Base plate of a cleanroom robot on a vehicle's deck. Datum: column axis, x right, y rearward, heights from the deck.
- Tipping moment 550 N m, any direction.
- Deck: M8 threads on a 316 mm square; 6 mm pins at x ±146, y ±163.
- Covers wrap it from 6 mm up: octagon 333.6 inside, corners cut 46.3.
- Frame, M5 from below: y ±158.8 at x 0, ±50, ±100; y ±120 at x ±100. Dowels 5 mm at x ±75, y −158.8. The rear frame must float.
- Filter 100 square, its corners rounded to 11 mm, over the deck's opening at (104, 58); its holder: M3, 111 × 60.
- Screw housing at (−116, 0): M6, 80 × 28; 5 mm dowels 40 either side in x. A 10 mm belt must pass under its shaft end, 20.5 up.
- Motor stand at (−116, 74.4): M5, 74 × 40.
- Panel: M4 at x 149.8, y −80 and −20.
- Cables cross the floor; one earth lead.
- 40 a year.

The plate has two levels, milled from one piece of 6061. A 340 mm square, 6 mm thick, leaves four corner ears for the deck's screws. The octagon inside it rises to 18 mm, and the covers wrap round that.

Tipping over a corner puts 550 / 0.447 = 1,230 N on one anchor. It sits 20 mm out from the octagon, where the ear is 74 mm wide, so the ear bends with about 56 MPa.

The 18 mm take M6 threads 12 deep, and M5 heads sunk 8 mm from below. The rear frame's holes are 6 mm wide, so that it can shift before it is tightened. Each pair of 5 mm dowels gets one round hole and one slot, so their spacing may vary a little.

The deck's four 6 mm pins stand up to 438 mm apart, and on four round 6 mm holes, which have no play, the plate would jam. So only the front left hole is round and 6 mm wide. The one diagonally across is a slot 6.02 mm wide and 8 mm long that points at it, and the other two are 7 mm wide and merely clear their pins.

A pocket 10 mm deep takes the cables. A 64 mm well of the same depth leaves 12.5 mm under the shaft end for a new belt. The filter sits on a 3 mm ledge round a 90 mm opening.

CAD program (build123d, mm):

```python
"""Foot plate."""

from math import pi, sqrt
from build123d import *

UP, DOWN = (0, 0, 1), (0, 0, -1)
RIGHT, LEFT = (1, 0, 0), (-1, 0, 0)
BACK, FRONT = (0, 1, 0), (0, -1, 0)
BOTH = (-1, 1)
HALVES = (0, 180)
STANDING = (Align.CENTER, Align.CENTER, Align.MIN)
HANGING = (Align.CENTER, Align.CENTER, Align.MAX)

class Metric:
    def __init__(self, pitch, clear, head, sink, key):
        self.pitch, self.clear, self.head, self.sink, self.key = pitch, clear, head, sink, key


METRIC = {2: Metric(0.4, 2.4, 3.8, 4.2, 1.5), 2.5: Metric(0.45, 2.9, 4.5, 5, 2), 3: Metric(0.5, 3.4, 5.5, 6, 2.5),
          4: Metric(0.7, 4.5, 7, 8, 3), 5: Metric(0.8, 5.5, 8.5, 9.5, 4), 6: Metric(1, 6.6, 10, 11, 5),
          8: Metric(1.25, 9, 13, 14.5, 6)}
INNER_LEN, OUTER_LEN = 615, 285
INNER_HEADING, OUTER_HEADING, HAND_HEADING = 242, 189, 85
RUN_GAP = 1
EDGE = 0.6
BASE_W = 336
BASE_CUT = 47
COVER_T, COVER_GAP = 1.2, 0.3
INSIDE = BASE_W / 2 - COVER_T
FOOT_W, FOOT_RIM, FOOT_T, FOOT_R = 340, 6, 18, 8
ANCHOR_PITCH = 316
ANCHOR_LEN = 16  # into the steel deck of the vehicle
FOOT_DOWEL = (146, 163)
UPRIGHT_T = 16
UPRIGHT_Y = INSIDE - UPRIGHT_T
ROW_XS, ROW_Y = (-100, -50, 0, 50, 100), INSIDE - UPRIGHT_T / 2
DOWEL_X, DOWEL_D, DOWEL_LEN, FLOAT_HOLE = 75, 5, 16, 6
DOWEL_SEAT = DOWEL_LEN / 2 + 1
DOWEL_SLOT, DOWEL_SLOT_PLAY = 2, 0.02  # along and across the slot for the second dowel of each pair
RIB_X, RIB_T, RIB_W, RIB_SCREW_Y = 100, 12, 40, 120
FAN_AT = (104, 58)
FILTER_W = 100
FILTER_Z = 3
FILTER_RIM = 5
PLENUM_HOLES = (111, 60)
EARTH_AT = (92, -34, FOOT_T)
EARTH_PAD_D, EARTH_WASHER = 10, (4.3, 8, 0.5)  # a spot face, masked in anodising, and a toothed washer under each lug
PANEL_Y = -50
PANEL_T = 3
PANEL_SCREW_PITCH = 76
PANEL_FOOT_PITCH = 60
PANEL_FOOT_IN = 17
BOARD_OFF = 8

class Stage:
    def __init__(self, pitch, length, small, large):
        self.pitch, self.length, self.small, self.large = pitch, length, small, large


LIFT_STAGE = Stage(5, 280, 20, 32)
BELT_OFF = 23  # middle of the belt from a 60 mm motor's flange


def pitch_r(pitch, teeth):
    return teeth * pitch / (2 * pi)


def span(stage):
    """The centre distance at which a belt is taut."""
    free = stage.length - stage.pitch * (stage.small + stage.large) / 2
    return round((free + sqrt(free ** 2 - 8 * pitch_r(stage.pitch, stage.large - stage.small) ** 2)) / 4, 2)


SCREW_X = -116
LIFT_BELT_Z, BELT_WELL_D = 36, 64
HOUSING_HOLES = (80, 28)
STOOL_W = 86
STOOL_HOLES = (40, 74)
MOTOR_PLATE_T = 8
LIFT_STOOL_H = LIFT_BELT_Z + BELT_OFF - FOOT_T
DECK_Z = 128
DECK_T = 20
MOTOR_BEARING = 25
LUG_W = 98
INNER_Z = 1010
END_FLOOR = 12
POCKET_R = 11
DRUM_H = 39
OUTER_H = 70
NOSE_Z = 19
OUTER_Z = INNER_Z - DRUM_H - RUN_GAP - OUTER_H
ROOF_Z = 60
WRIST_MOTOR_Z = 74
HUB_H = 19
HAND_OFFSET = 31
HAND_H = 185
BODY_W = 50
MOUNT_H = 6
MOUNT_EAR = 11
LONG_SPACER = 40
SHORT_SPACER = 16
RIB_TIE_Z, SENSOR_TIE_ZS, LINK_TIE_X, LINK_TIE_PITCH = 125, (80, 180), 85, 115
LUG_Y, CABLE_PLATE_T, CABLE_ROOM, CABLE_ROOM_X, CABLE_ROOM_Z = 30, 3, (106, 190), -12, 8
CHAIN_X = -117
CHAIN_Y = -93
CHAIN_FOOT_Z = 265
CHAIN_HEAD_Z = 150
CHAIN_R = 48
SINK = {"foot": 8, "top": 5.5, "rib": 6, "housing": 20, "gusset": 7, "cheek": 6.5, "block": 3, "flange": 6, "column": 5.5, "cap": 5, "hub": 4,
        "tool plate": 6, "hanger": 4, "extension": 4.5, "jaw": 3, "finger": 2.5, "pad": 2.5, "elbow stop": 6.5}
BASE = Pos(0, 0, ANCHOR_LEN - FOOT_RIM)  # in the whole robot, whose z = 0 is at the tips of the anchor screws; the plate below is drawn from the deck
DECK = BASE * Pos(0, 0, DECK_Z)
INNER = BASE * Location((0, 0, INNER_Z), INNER_HEADING)
ELBOW_AT = (INNER * Pos(INNER_LEN, 0)).position
OUTER = BASE * Location((ELBOW_AT.X, ELBOW_AT.Y, OUTER_Z), OUTER_HEADING)
WRIST_AT = (OUTER * Pos(OUTER_LEN, 0, NOSE_Z - RUN_GAP - HUB_H)).position
WRIST = Location(WRIST_AT, HAND_HEADING)
HAND = WRIST * Pos(0, -HAND_OFFSET, -HAND_H)
UPRIGHTS = [BASE * Rot(Z=a) * Pos(0, -UPRIGHT_Y, FOOT_T) for a in HALVES]
FLIP = Rot(X=180)
LIFT_MOTOR_AT = BASE * Location((SCREW_X, span(LIFT_STAGE), LIFT_BELT_Z + BELT_OFF), -90)
HOUSING = BASE * Pos(SCREW_X, 0, FOOT_T)
CABLE_PLATE = BASE * Plane((CHAIN_X, -LUG_Y, DECK_Z + DECK_T / 2), x_dir=RIGHT, z_dir=FRONT).location
PANEL = BASE * Plane((INSIDE, PANEL_Y, FOOT_T), x_dir=BACK, z_dir=RIGHT).location


def spots(points, way=UP):
    return [Plane(p, z_dir=way).location for p in points]


def four(pitches, z=0, way=UP, at=(0, 0)):
    return spots([(at[0] + i * pitches[0] / 2, at[1] + j * pitches[1] / 2, z) for i in BOTH for j in BOTH], way)


def within(frames, places):
    return [f * p for f in (frames if isinstance(frames, list) else [frames]) for p in places]


def own(origin, places):
    """A pattern as the piece with that origin has it."""
    return within(origin.inverse(), places)


def sunk(places, depth):
    return [p * Pos(0, 0, -depth) for p in places]


def frame_holes(z, way):
    """Those of the front upright and its ribs, then those of the rear one."""
    front = [(x, -ROW_Y, z) for x in ROW_XS] + [(s * RIB_X, -RIB_SCREW_Y, z) for s in BOTH]
    return within([Rot(Z=a) for a in HALVES], spots(front, way))


def floating_holes(z, way):
    return [place for place in frame_holes(z, way) if place.position.Y > 0]


def frame_dowels(z, way):
    return spots([(s * DOWEL_X, -ROW_Y, z) for s in BOTH], way)


FOOT_DOWELS = four((2 * FOOT_DOWEL[0], 2 * FOOT_DOWEL[1]), FOOT_RIM)
PANEL_FOOT_HOLES = spots([(s * PANEL_FOOT_PITCH / 2, PANEL_T, -PANEL_FOOT_IN) for s in BOTH], BACK)
TIE_STANDOFFS = [Plane((s * PANEL_SCREW_PITCH / 2, z - FOOT_T, 0), x_dir=FRONT, z_dir=DOWN).location for s, z in ((-1, 120), (1, 90))]
HOUSING_DOWELS = spots([(s * HOUSING_HOLES[0] / 2, 0, 0) for s in BOTH], DOWN)
RIB_TIES = [Plane((-RIB_T / 2, UPRIGHT_Y + CHAIN_Y - CHAIN_R, z - FOOT_T), x_dir=UP, z_dir=LEFT).location for z in (RIB_TIE_Z, CHAIN_FOOT_Z)]
RIB_EDGE_TIE = Plane((0, RIB_W, SENSOR_TIE_ZS[0] - FOOT_T), x_dir=RIGHT, z_dir=BACK).location
RIB_BACK_TIE = Plane((RIB_T / 2, RIB_W - MOUNT_H, SENSOR_TIE_ZS[1] - FOOT_T), x_dir=UP, z_dir=RIGHT).location
PANEL_TIES = {name: PANEL * place * Pos(0, MOUNT_EAR, BOARD_OFF) * Rot(Z=180) for name, place in zip(("panel", "fan riser"), TIE_STANDOFFS)}
FOOT_TIES = {
    "inlet": BASE * Location((52, -75, FOOT_T), 0),
    "floor": BASE * Location((-15, -75, CABLE_ROOM_Z), 0),
    "corner": BASE * Location((-90, -86, FOOT_T), 30),
    "lift": BASE * Location((-54, 30, CABLE_ROOM_Z), -90),
    "hose foot": BASE * Location((98, -14, FOOT_T), 0),
    "hose": BASE * Location((20, -12, CABLE_ROOM_Z), 0),
}
FRAME_TIES = {
    "stool": LIFT_MOTOR_AT * Plane((-MOUNT_EAR, STOOL_W / 2, -MOTOR_PLATE_T), x_dir=UP, z_dir=BACK).location,
    "rib": UPRIGHTS[0] * Pos(-RIB_X, 0) * RIB_TIES[0],
    "chain foot": UPRIGHTS[0] * Pos(-RIB_X, 0) * RIB_TIES[1],
    "sensors": UPRIGHTS[0] * Pos(RIB_X, 0) * RIB_EDGE_TIE,
    "sensor loom": UPRIGHTS[0] * Pos(RIB_X, 0) * RIB_BACK_TIE,
    "high sensor": UPRIGHTS[0] * Pos(RIB_X, 0) * RIB_TIES[1],
    "sensor riser": UPRIGHTS[0] * Pos(RIB_X, 0) * RIB_TIES[0],
}
CARRIAGE_TIES = {
    "chain head": CABLE_PLATE * Location((0, CHAIN_HEAD_Z - DECK_Z - DECK_T / 2, CABLE_PLATE_T), 90),
    "under": CABLE_PLATE * Location((45, -66, CABLE_PLATE_T), 0),
    "column": CABLE_PLATE * Location((137, -66, CABLE_PLATE_T), 0),
    "shoulder switch": DECK * Location((-58, 32, 0), 90) * FLIP,
    "deck": DECK * Pos(20, -62) * FLIP,
    "lug": DECK * Rot(Z=MOTOR_BEARING) * Plane((79, -LUG_W / 2, 2), x_dir=RIGHT, z_dir=FRONT).location,
}
LINK_TIES = {name: INNER * Pos(LINK_TIE_X + k * LINK_TIE_PITCH, 0, END_FLOOR) for k, name in enumerate(("shoulder", "link", "spine", "fork"))}
ELBOW_TIES = {
    "elbow": INNER * Location((582, 36, END_FLOOR + LONG_SPACER), -42),
    "elbow switch": INNER * Location((535, -48, END_FLOOR + LONG_SPACER), 180),
}
OUTER_TIES = {
    "outer": OUTER * Pos(52, 0, ROOF_Z - LONG_SPACER) * FLIP,
    "roof": OUTER * Pos(128, 0, ROOF_Z - SHORT_SPACER) * FLIP,
    "wrist": OUTER * Location((244, 29, WRIST_MOTOR_Z + SHORT_SPACER), -25),
    "wrist switch": OUTER * Location((219, -38, WRIST_MOTOR_Z + SHORT_SPACER), 5),
}
HAND_TIES = {"hand": HAND * Plane((-24, BODY_W / 2, 103), x_dir=DOWN, z_dir=BACK).location}
TIES = PANEL_TIES | FOOT_TIES | FRAME_TIES | CARRIAGE_TIES | LINK_TIES | ELBOW_TIES | OUTER_TIES | HAND_TIES


def ears(ties, spacer=0):
    """Where tie mounts are screwed down."""
    return [place * Pos(0, MOUNT_EAR, -spacer) for place in ties]


def tie_holes(origin, *names, spacer=0):
    return own(origin, ears([TIES[name] for name in names], spacer))


def disc(d, z0, z1, mode=Mode.ADD, x=0, y=0):
    with Locations((x, y, min(z0, z1))):
        Cylinder(d / 2, abs(z1 - z0), align=STANDING, mode=mode)


def bore(d, z0, z1, x=0, y=0):
    disc(d, z0, z1, Mode.SUBTRACT, x, y)


def layer(sketch, z0, z1, mode=Mode.ADD):
    extrude(Pos(0, 0, z0) * sketch, amount=z1 - z0, dir=UP, mode=mode)


def pocket(sketch, z0, z1):
    layer(sketch, z0, z1, Mode.SUBTRACT)


def drill(places, d, depth):
    with Locations(*places):
        Cylinder(d / 2, depth, align=HANGING, mode=Mode.SUBTRACT)


def tap(places, m, depth, blind=True):
    drill(places, m, depth)
    if blind:
        drill(places, m - METRIC[m].pitch, depth + 3 * METRIC[m].pitch)


def clear(places, m, depth, counterbore=0):
    drill(places, METRIC[m].clear, depth)
    if counterbore:
        drill(places, METRIC[m].sink, counterbore)


def earth_point(place, depth):
    drill([place], EARTH_PAD_D, EARTH_WASHER[2])
    tap([place], 4, depth)


def dowel_seats(places, d=DOWEL_D, depth=DOWEL_SEAT):
    """A hole for the first dowel of a pair, and for the second a slot that points at it, so that their distance may stray."""
    hole, slot = places
    drill([hole], d, depth)
    mouth = Plane(slot.position, x_dir=hole.position - slot.position, z_dir=slot.z_axis.direction)
    extrude(mouth * round_ended(d + DOWEL_SLOT, d + DOWEL_SLOT_PLAY), amount=depth, dir=-mouth.z_dir, mode=Mode.SUBTRACT)


def rim_at(part, z):
    """The outer edges of the largest level face at that height."""
    level = [f for f in part.faces().filter_by(Plane.XY) if abs(f.center().Z - z) < 1e-4]
    return max(level, key=lambda f: f.outer_wire().length).outer_wire().edges()


def oblong(length, width, r, x=0, y=0):
    with BuildSketch() as s:
        with Locations((x, y)):
            RectangleRounded(length, width, r)
    return s.sketch


def filter_outline(inset=0):
    return oblong(FILTER_W - 2 * inset, FILTER_W - 2 * inset, POCKET_R)


def octagon(inset=0, r=0):
    with BuildSketch() as s:
        Rectangle(BASE_W - 2 * inset, BASE_W - 2 * inset)
        chamfer(s.vertices(), BASE_CUT - inset * (2 - sqrt(2)))
        if r:
            fillet(s.vertices(), r)
    return s.sketch


def round_ended(length, width, x=0):
    with BuildSketch() as s:
        with Locations((x, 0)):
            SlotOverall(length, width)
    return s.sketch


with BuildPart() as p:
    layer(oblong(FOOT_W, FOOT_W, FOOT_R), 0, FOOT_RIM)
    chamfer(rim_at(p, FOOT_RIM), EDGE)
    layer(octagon(COVER_T, 3), FOOT_RIM, FOOT_T)  # the covers wrap round it
    clear(four((ANCHOR_PITCH, ANCHOR_PITCH), FOOT_RIM), 8, FOOT_RIM)
    dowel_seats(FOOT_DOWELS[::3], 6, FOOT_RIM)  # two of the deck's pins, diagonally across, locate the plate
    drill(FOOT_DOWELS[1:3], 7, FOOT_RIM)  # clear of the other two
    clear(frame_holes(0, DOWN), 5, FOOT_T, SINK["foot"])
    drill(floating_holes(0, DOWN), FLOAT_HOLE, FOOT_T)
    dowel_seats(frame_dowels(FOOT_T, UP))
    pocket(oblong(*CABLE_ROOM, POCKET_R, CABLE_ROOM_X), CABLE_ROOM_Z, FOOT_T)
    tap(tie_holes(BASE, *FOOT_TIES), 3, CABLE_ROOM_Z)
    pocket(Pos(FAN_AT) * filter_outline(-COVER_GAP), FILTER_Z, FOOT_T)
    pocket(Pos(FAN_AT) * filter_outline(FILTER_RIM), 0, FOOT_T)
    tap(four(PLENUM_HOLES, FOOT_T, UP, FAN_AT), 3, 7)
    tap(four(HOUSING_HOLES, FOOT_T, UP, (SCREW_X, 0)), 6, 12)
    dowel_seats([place * FLIP for place in own(BASE, within(HOUSING, HOUSING_DOWELS))])
    bore(BELT_WELL_D, CABLE_ROOM_Z, FOOT_T, SCREW_X)  # a new lift belt passes under the screw's end here
    tap(within(own(BASE, [LIFT_MOTOR_AT]), four(STOOL_HOLES, -LIFT_STOOL_H)), 5, 10)
    tap(within(own(BASE, [PANEL]), sunk(PANEL_FOOT_HOLES, PANEL_T)), 4, 10)
    earth_point(Pos(EARTH_AT), 10)

result = p.part
```
